House the controller board of a drone's camera gimbal. Datum: the pan axis at the top of the carrier plate; x across, y aft, z up.

The board is 38 x 22 x 1.6 mm and stands upright across the housing, with two M2 holes 32 mm apart on its middle line. It has plugs on both faces; the two at the rear must be unplugged by fingertip with the board in place. A metal cover closes the front and carries a video encoder, 20 x 18 mm, that reaches 4 mm inward. Allow 10 mm between board and each neighbour for plugs.

On the plate, four M2 screw heads (3.8 mm wide, 2 mm high) lie at (±4.95, ±4.95) round a 7 mm bush. The rubber mounts' caps, 7.6 mm wide and 3 mm high, stand at (±22.5, ±14). Thread-forming screws, 2.2 mm, come up through the plate at (±12.5, ±7.5). Propellers sweep 40 mm above. 300 a year.

A box with this many ledges and screw points would need a costly mould for 300 a year, so it is printed in ASA, lying on its back wall with the open front upward.

It is 45 mm wide, or 50 over its screw columns, 32 high and 29 deep. The depth takes the 1.6 mm back wall, 10 mm standoffs, the board, 11.8 mm for the front plugs and the encoder. The sides narrow to 31 mm at the plate and so clear the rubber caps.

Four screw columns run along the outer edges for the cover. Two solid ledges inside, 7.2 mm high, take its lower screws and those from the plate, and end just under the board.

The floor is open over the bush and relieved over the motor's screw heads. In the back wall a 24 x 14 mm port lets a fingertip reach the two rear latches.

CAD program (CadQuery, mm):

```python
"""Gimbal housing. Holds the gimbal board; z = 0 is the gimbal plate, the origin on the pan axis."""

import math
import cadquery as cq

CLEAR = {1.6: 1.8, 2: 2.2, 2.2: 2.5, 2.5: 2.9, 3: 3.4}  # clearance holes
PILOT = 1.8
GM_PCD = 14
GM_HOLES = [(GM_PCD / 2 * math.cos(math.radians(a)), GM_PCD / 2 * math.sin(math.radians(a))) for a in (45, 135, 225, 315)]
BOX_Y, BOX_H, BOX_W, BOX_FOOT, BOX_WALL = (-16, 13), 32, 45, (15.5, 9.5), 1.6
BOX_EARS, BOX_EAR_D = [(x, z) for x in (-22.2, 22.2) for z in (11.8, 29.2)], 5.6
BOX_LOW_SCREWS, BOX_FEET = [(-10.8, 5), (10.8, 5)], [(x, y) for x in (-12.5, 12.5) for y in (-7.5, 7.5)]
CLOVER_Z = 18.5
GIMBAL_BOARD_HOLE = 16


def both_sides(half):
    """An outline from its half at +x."""
    return [*half, *((-x, y) for x, y in reversed(half))]


def box_outline(inset=0.0):
    """The gimbal housing seen from the front."""
    outline = (
        cq.Workplane("XZ", origin=(0, BOX_Y[0], 0))
        .polyline(both_sides([(BOX_FOOT[0], 0), (BOX_W / 2, BOX_FOOT[1]), (BOX_W / 2, BOX_EARS[-1][1]), (BOX_EARS[-1][0], BOX_H)]))
        .close()
    )
    return outline.offset2D(-inset, "intersection") if inset else outline


BOX_PORT, BOX_PORT_Z = (24, 14), 11  # a fingertip reaches the latches of the board's two rear sockets

front, depth = cq.Workplane("XZ", origin=(0, BOX_Y[0], 0)), BOX_Y[1] - BOX_Y[0]
back = cq.Workplane("XZ", origin=(0, BOX_Y[1], 0))

ears = front.pushPoints(BOX_EARS).circle(BOX_EAR_D / 2).extrude(-depth)
ledges = front.rarray(25, 1, 2, 1).rect(9, 14.4).extrude(-depth)  # ledges for the lower screws
pocket = box_outline(BOX_WALL).extrude(BOX_WALL - depth).cut(ears).cut(ledges)

housing = box_outline().extrude(-depth).union(ears).cut(pocket)

# over the pan motor's screws and its shaft
housing = housing.cut(cq.Workplane("XY").circle(7.9).extrude(BOX_WALL, both=True))
housing = housing.cut(cq.Workplane("XY").pushPoints(GM_HOLES).circle(2.3).extrude(2.5, both=True))

housing = housing.cut(front.pushPoints(BOX_EARS + BOX_LOW_SCREWS).circle(PILOT / 2).extrude(-6.8))
housing = housing.cut(cq.Workplane("XY").pushPoints(BOX_FEET).circle(PILOT / 2).extrude(5.4))

board_holes = (
    back.pushPoints([(-GIMBAL_BOARD_HOLE, CLOVER_Z), (GIMBAL_BOARD_HOLE, CLOVER_Z)])
    .circle(CLEAR[2] / 2 + 0.1)
    .extrude(BOX_WALL)
)
port = back.center(0, BOX_PORT_Z).rect(*BOX_PORT).extrude(BOX_WALL).edges("|Y").fillet(4)
housing = housing.cut(board_holes).cut(port)

result = housing
```
